Three flat motor coils must become one rigid blade, fixed in an aluminium holder, while magnets pass on both sides. Design the body that joins them.

Datum: the slot's mouth at mid-length, on the magnet gap's mid-plane.

- **Holder slot:** 7.5 mm deep, 54 mm long, from 3.3 mm behind to 2.7 mm in front of the mid-plane. Two 3 mm holes enter its front cheek, 3.75 mm inside the mouth, at ±8.75 mm along.
- **Coils:** 23.6 mm across, 17.2 mm along, 4.8 mm thick, with corners of 8.2 mm radius and 8.2 × 1.8 mm eyes. Centres 7.5 mm outside the mouth, at 0 and ±17.5 mm.
- **Circuit board:** 0.6 mm thick, behind the coils in the slot, and 8.5 mm past the slot's end on the cable side. On its front are three Hall latches with their capacitors, each taking 5.2 mm across, 3 mm along and 1.9 mm forward, from 0.5 mm inside the mouth, at 8.75, −8.75 and −26.25 mm along (minus is towards the cable end). Each coil's two flat leads, 2.35 × 0.13 mm, lie on the board 5 mm to either side of the coil's centre and end 5.7 mm inside the mouth.
- **Moving track:** magnet faces 5.6 mm apart, starting 1 mm outside the mouth; its spacer is 20 mm outside.
- **Load:** 18.5 N along the travel, 2.1 W, 60 V.
- **Cleaning:** isopropanol.
- **Quantity:** 300 a year.

Heat-conducting epoxy, poured under vacuum in a shut mould, fills the spaces between coils, board and holder, and sets the blade true to the holder.

The blade is 4.8 mm thick, the same as the coils, so their faces stay uncovered and each side keeps (5.6 − 4.8) / 2 = 0.4 mm of air. Resin over the faces would use up that air. The outer edge has 0.3 mm of cover and stops 0.4 mm short of the spacer; the two ends have 0.9 mm.

In the slot the body thickens to 6 mm. That puts 0.3 mm of resin between coils and front cheek, and between board and rear cheek: it insulates, yet is a short way for the heat.

Resin enters through the two 3 mm holes and sets there as keys, which also lock the blade in the slot.

The coil eyes stay open, because the mould's pins hold each coil there at its 17.5 mm pitch.

The latch nearest the cable end reaches past the slot's end by 26.25 + 1.5 − 27 = 0.75 mm. If the body stopped with the slot, the shut mould could press on that latch and would leave its end bare. So a small step of resin on the board's front reaches 0.75 + 0.5 = 1.25 mm further at this latch, and covers its end, sides and front by 0.5 mm.

Latches that start 0.5 mm inside the mouth cut into the coils' rounded corners: a latch's corner lies √(4.4² + 6.85²) = 8.14 mm from the centre of the 8.2 mm radius, so latch and coil foul by 0.06 mm, with no resin between them. The circuit board's designer is therefore asked to move all three latches, with their capacitors, 0.5 mm deeper into the slot. Their rooms are drawn there, 1 mm inside the mouth: √(4.9² + 6.85²) = 8.42 mm leaves 0.2 mm for resin.

The model, in CadQuery:

```python
"""Potting.

The origin is at the middle coil's centre, on the board's rear face: 7.5 mm outside the slot's mouth and 3 mm behind
the gap's mid-plane. x points into the slot, y along the travel away from the cable end, z to the front.
"""

import cadquery as cq

TRACK_X, TRACK_Y, TRACK_W = -15, 4, 25
IRON_T = 3
SPACER_H = 11
POLE = 10.5
MAGNET_W = 13
MAGNET_T = 2.7
GAP_Y = TRACK_Y + IRON_T + SPACER_H / 2
MAGNET_X = TRACK_X + TRACK_W - MAGNET_W / 2
AIR_GAP = 0.4
BLADE_T = SPACER_H - 2 * (MAGNET_T + AIR_GAP)
COIL_PITCH = 5 * POLE / 3  # three coils to five poles; the middle one is connected the other way round
COIL_Y = [COIL_PITCH * i for i in (-1, 0, 1)]
EYE_L, EYE_W, EYE_R, LEG = 8.2, 1.8, 0.5, 7.7
WIRE = (2.35, 0.13)
TAIL_Y, TAIL_END = 5, 13.2
BLADE_LEFT, BLOCK_L, RESIN = -12.1, 54, 0.3  # RESIN insulates coil ends and board in the holder's slot
HOLDER_W = 9
HOLDER_H = 17
NECK_W = 1.5
BOARD_T, KEY_D = 0.6, 3
FLOOR_Y = 22
CHANNEL_R = 20
BOARD_Y = GAP_Y + BLADE_T / 2 + BOARD_T
HOLDER_X = CHANNEL_R - MAGNET_X
HOLDER_T = FLOOR_Y - BOARD_Y
BOARD_LEFT, BOARD_RIGHT = HOLDER_X - HOLDER_W, HOLDER_X - NECK_W
SLOT_TOP = BOARD_T + BLADE_T + RESIN
KEYS = [((BOARD_LEFT + BOARD_RIGHT) / 2, s * COIL_PITCH / 2) for s in (-1, 1)]  # the resin enters here, and keys the blade in its slot
LATCH_Y = [y - COIL_PITCH / 2 for y in COIL_Y]
LATCH_ROOM = (5.2, 3, 1.9)
LATCH_X = BOARD_LEFT + 1  # clear of the coils' rounded corners
LATCH_COVER = 0.5
BOTH = (-1, 1)
ABOVE = (True, True, False)
RIGHT_ABOVE = (False, True, False)


def make_coil():
    # the mould holds each coil by its eye
    body = (
        cq.Workplane("XY")
        .box(EYE_L + 2 * LEG, EYE_W + 2 * LEG, BLADE_T, centered=ABOVE)
        .edges("|Z")
        .fillet(EYE_R + LEG)
    )
    tails = (  # start and finish leads lie on the board's pads
        cq.Workplane("XY")
        .pushPoints([(TAIL_END - LEG, s * TAIL_Y) for s in BOTH])
        .box(LEG, *WIRE, centered=RIGHT_ABOVE)
    )
    return body.union(tails)


coil = make_coil()

# blade and slot filling, open to the right for the board
potting = (
    cq.Workplane("XZ")
    .polyline([
        (BLADE_LEFT, BOARD_T),
        (BOARD_LEFT - RESIN, BOARD_T),
        (BOARD_LEFT - RESIN, -RESIN),
        (BOARD_RIGHT, -RESIN),
        (BOARD_RIGHT, 0),
        (BOARD_LEFT, 0),
        (BOARD_LEFT, BOARD_T),
        (BOARD_RIGHT, BOARD_T),
        (BOARD_RIGHT, SLOT_TOP),
        (BOARD_LEFT - RESIN, SLOT_TOP),
        (BOARD_LEFT - RESIN, BOARD_T + BLADE_T),
        (BLADE_LEFT, BOARD_T + BLADE_T),
    ])
    .close()
    .extrude(BLOCK_L / 2, both=True)
)

keys = (
    cq.Workplane("XY", origin=(0, 0, SLOT_TOP))
    .pushPoints(KEYS)
    .circle(KEY_D / 2)
    .extrude(HOLDER_H - HOLDER_T - SLOT_TOP)
)
latch_rooms = (
    cq.Workplane("XY", origin=(0, 0, BOARD_T))
    .pushPoints([(LATCH_X, y) for y in LATCH_Y])
    .box(*LATCH_ROOM, centered=RIGHT_ABOVE)
)
latch_step = (  # covers the latch that reaches past the slot's end
    cq.Workplane("XY", origin=(LATCH_X - LATCH_COVER, LATCH_Y[0], BOARD_T))
    .box(LATCH_ROOM[0] + 2 * LATCH_COVER, LATCH_ROOM[1] + 2 * LATCH_COVER, LATCH_ROOM[2] + LATCH_COVER, centered=RIGHT_ABOVE)
)
potting = potting.union(keys).union(latch_step).cut(latch_rooms)

for y in COIL_Y:
    potting = potting.cut(coil.translate((0, y, BOARD_T)))

result = potting
```
